- A bright frame round the left eye of a toy robot's white face. It covers the lens's edge.
- Datum: head's middle; x to the robot's left, y back, z up.
- Face: pocket for an outline from x 3.9 to 18.2 and z −8.4 to 17.8, with 0.2 mm clearance. The face's curved surface runs on round it.
- Lens: its flange is a sphere of 24.4 mm radius about y 1.2. Inside the frame the pane rises to 25.2 mm radius, x 5.7 to 16, z −6.2 to 15.4.
- Behind the frame, lens and face share a notch 2 mm wide at x 14.4, z 13.9, open to the inside of the head.
- Touched by fingers, otherwise unloaded.
- No mark may show in front.
- 200,000 a year.

All that shows is a ring about 2 mm wide, so its surface decides the process. Moulded ABS takes silver paint well and follows both curved neighbours.

The outer edge lies 0.05 mm below the face, practically flush. From there the front slopes inward to 0.3 mm above the pane, which gives a bevel that catches the light. The back is hollowed to a sphere of 24.44 mm radius about y 1.2, which leaves 0.04 mm for cement all over the lens's flange. A back that ran straight between its two edges would not fit. At the upper outer corner they are 3.7 mm apart, so its middle would sag 3.7² / (8 × 24.44) = 0.07 mm and bite 0.03 mm into the flange.

A gate on so narrow a ring would show or spoil its seat. It goes on the end of a peg behind the rim instead, 1.2 mm across and about 1.9 mm long. The peg stands in the notch with 0.4 mm round it, so a rough gate mark neither shows nor lifts the rim.

CAD program (build123d, mm):

```python
"""Left eye rim."""

import functools
import math
from bisect import bisect
from itertools import accumulate
from build123d import *

HEAD_ROWS = [  # x, bottom, top, depth of the face and of the back, lean of the section
    (0, -26.3, 26.3, 25.2, 24.8, 0), (6, -26, 25.8, 24.7, 24.3, 0), (11, -24.9, 24.2, 23.2, 22.9, 0.5),
    (15, -23.1, 21.7, 21, 20.8, 1), (18, -20.7, 18.7, 18.6, 18.4, 2), (19.9, -18.6, 15.1, 16.5, 16.2, 3),
    (21.2, -16.2, 11, 13.8, 13.8, 3.5)]
BACK_FULL = 1.85  # the crown falls away behind
EYE = [(4.8, 15), (5.8, 17.2), (8, 17.8), (12.8, 16.4), (16.6, 12.6), (18.2, 6), (17.8, -1), (15.3, -6.2), (10.5, -8.4),
       (6, -8), (4, -5.5), (3.9, 0), (4.3, 8)]
PANE = [(6.6, 13), (7.3, 14.8), (9, 15.4), (12.2, 14.2), (14.9, 11), (16, 5.5), (15.7, -0.3), (13.7, -4.4), (10.3, -6.2),
        (7.2, -6), (5.8, -4.3), (5.7, 0.3), (6.1, 7)]
PANE_R = 25.2
RIM_SEAT_R = 24.4
EYE_CENTRE = (0, 1.2, 0)
RIM_PEG, RIM_PEG_D, RIM_PEG_Y = (14.4, 13.9), 1.2, -10.9  # behind the rim, for its gate
EAR_Z = -3.2
FRONT = -1
X, Y, Z = Vector(1, 0, 0), Vector(0, 1, 0), Vector(0, 0, 1)


def tan(degrees):
    return math.tan(math.radians(degrees))


def polar(radius, degrees):
    return radius * math.cos(math.radians(degrees)), radius * math.sin(math.radians(degrees))


def both(half):
    """A run of points with its mirror image."""
    return [(-p[0], *p[1:]) for p in half[::-1] if p[0]] + list(half)


def along_y(x=0, y=0, z=0, way=1):
    return Plane((x, y, z), x_dir=X, z_dir=Y * way)


def outline(corners):
    """A polygon; a third number rounds that corner."""
    with BuildSketch() as sketch:
        points = [c[:2] for c in corners]
        clockwise = sum(a[0] * b[1] - a[1] * b[0] for a, b in zip(points, points[1:] + points[:1])) < 0
        Polygon(*(points[::-1] if clockwise else points), align=None)
        for u, v, radius in (c for c in corners if len(c) > 2):
            fillet(sketch.vertices().sort_by_distance((u, v, 0))[0], radius)
    return sketch.sketch


def turned(profile, at=Plane.XY):
    """A profile of (radius, height) revolved about the plane's normal."""
    with BuildPart() as body:
        with BuildSketch(Plane(at.origin, x_dir=at.y_dir, z_dir=at.y_dir.cross(at.z_dir))):
            add(outline(profile))
        revolve(axis=Axis(at.origin, at.z_dir))
    return body.part


def pin(diameter, start, end, at, draft=1.0):
    """A round boss or core pin along the plane's normal, which narrows from start to end."""
    return turned([(0, start), (diameter / 2, start), (diameter / 2 - abs(end - start) * tan(draft), end), (0, end)], at)


def ball(diameter, at=(0, 0, 0), pole=Y):
    return Plane(at, x_dir=Z if pole != Z else Y, z_dir=pole) * Solid.make_sphere(diameter / 2)


def section(axes, past, level, u0, u1, bulge, full0, full1, lean=0):
    """Half a rounded section from u0 to u1 (fullness 2: an ellipse, 5: nearly square), which leans in from a little past the parting."""
    up, across, out = axes
    half, high = (u1 - u0) / 2, bulge + past
    inward = min(tan(2) * high, half / 2)
    fine = []
    for k in range(201):
        c, s = polar(1, 180 * k / 200)
        fullness = full1 if c > 0 else full0
        rise = abs(s) ** (2 / fullness) if 0 < k < 200 else 0
        u = u0 + half + (half - inward * rise) * math.copysign(abs(c) ** (2 / fullness), c)
        fine.append(up * (level + tan(lean) * (u - EAR_Z)) + across * u + out * (high * rise - past))
    run = [0, *accumulate((b - a).length for a, b in zip(fine, fine[1:]))]
    spots = [(bisect(run, s := run[-1] * k / 12) - 1, s) for k in range(1, 12)]
    points = [fine[0], *(fine[i] + (fine[i + 1] - fine[i]) * ((s - run[i]) / (run[i + 1] - run[i])) for i, s in spots), fine[-1]]
    ways = [(out * way * high - (across + up * tan(lean)) * inward).normalized() * (run[-1] / 12) for way in (1, -1)]
    return Wire([Edge.make_spline(points, ways, parameters=list(range(13)), scale=False), Edge.make_line(fine[-1], fine[0])])


def even(rows, count):
    """Rows at even steps, on curves through the given ones that never overshoot them."""
    steps = [math.hypot(b[0] - a[0], max(abs(v - u) for u, v in zip(a[1:4], b[1:4]))) for a, b in zip(rows, rows[1:])]
    rates = [[(v - u) / h for u, v in zip(a, b)] for a, b, h in zip(rows, rows[1:], steps)]
    slopes = [rates[0], *([2 * p * q / (p + q) if p * q > 0 else 0 for p, q in zip(a, b)] for a, b in zip(rates, rates[1:])), rates[-1]]
    out = []
    for i in range(count):
        s, k = i * sum(steps) / (count - 1), 0
        while k < len(steps) - 1 and s > steps[k]:
            s, k = s - steps[k], k + 1
        t, h = s / steps[k], steps[k]
        out.append([(1 + 2 * t) * (1 - t) ** 2 * a + t * (1 - t) ** 2 * h * p + t * t * (3 - 2 * t) * b + t * t * (t - 1) * h * q
                    for a, b, p, q in zip(rows[k], rows[k + 1], slopes[k], slopes[k + 1])])
    return out


def inset(rows, wall):
    """The rows moved in by a wall's thickness."""
    out = []
    for k, row in enumerate(rows):
        a, b = rows[max(k - 1, 0)], rows[min(k + 1, len(rows) - 1)]
        signs = (-1, 1, 1)
        slopes = [sign * (b[i] - a[i]) / (b[0] - a[0]) for i, sign in enumerate(signs, 1)]
        shift = wall * sum(s / math.hypot(1, s) for s in slopes) / 3
        sizes = [row[i] - sign * (wall * math.hypot(1, s) - s * shift) for (i, sign), s in zip(enumerate(signs, 1), slopes)]
        out.append((row[0] + shift, *sizes, *row[4:]))
    return out


def lofted(rows, axes, wall=0.0, count=17):
    """Half of a smooth body through rows of (level, u0, u1, bulge, fullness at each end); with wall, the room inside it."""
    rows = even(inset(rows, wall) if wall else rows, count)
    with BuildPart() as body:
        loft([Face(section(axes, 0.8 if wall else 0.4, *row)) for row in rows])
    return body.part


@functools.cache
def head_skin(side, wall=0.0):
    rows = [(x, low, high, *((face, 2, 2) if side == FRONT else (back, 2, BACK_FULL)), math.copysign(lean, x))
            for x, low, high, face, back, lean in both(HEAD_ROWS)]
    return lofted(rows, (X, Z, Y * side), wall, 19)


def grown(points, by):
    """A clockwise outline, moved out along its normals."""
    ways = [Vector(a[1] - b[1], b[0] - a[0]).normalized() for a, b in zip(points[-1:] + points[:-1], points[1:] + points[:1])]
    return [(p[0] + by * w.X, p[1] + by * w.Y) for p, w in zip(points, ways)]


def eye_loop(points, depths):
    return Wire([Edge.make_spline([Vector(x, y, z) for (x, z), y in zip(points, depths)], periodic=True, parameters=list(range(len(points) + 1)))])


def eye_ball(radius):
    return ball(2 * radius, EYE_CENTRE, Z)


def on_face(x, z):
    """How far forward the face lies at that place."""
    return min(point.Y for point, _ in head_skin(FRONT).find_intersection_points(Axis((x, 0, z), Y)))


@functools.cache
def make_eye_rim_left():
    """A bevelled ring: flush with the face outside, sunk to the lens inside."""
    def on_sphere(points, radius):
        return eye_loop(points, [EYE_CENTRE[1] - math.sqrt(radius ** 2 - x * x - z * z) for x, z in points])

    edges = [eye_loop(EYE, [on_face(x, z) + 0.05 for x, z in EYE]), on_sphere(PANE, PANE_R + 0.3),
             on_sphere(grown(PANE, 0.04), RIM_SEAT_R - 0.3), on_sphere(grown(EYE, -0.08), RIM_SEAT_R - 0.3)]  # too deep behind, until the ball hollows it
    with BuildPart() as rim:
        add(Solid(Shell([Face.make_surface_from_curves(a.edge(), b.edge()) for a, b in zip(edges, edges[1:] + edges[:1])])).fix())
        add(eye_ball(RIM_SEAT_R + 0.04), mode=Mode.SUBTRACT)  # follows the lens's flange, with room for cement
        add(pin(RIM_PEG_D, -16, RIM_PEG_Y, along_y(RIM_PEG[0], 0, RIM_PEG[1]), 0.5) & eye_ball(RIM_SEAT_R + 0.3))
    return rim.part


result = make_eye_rim_left()
```
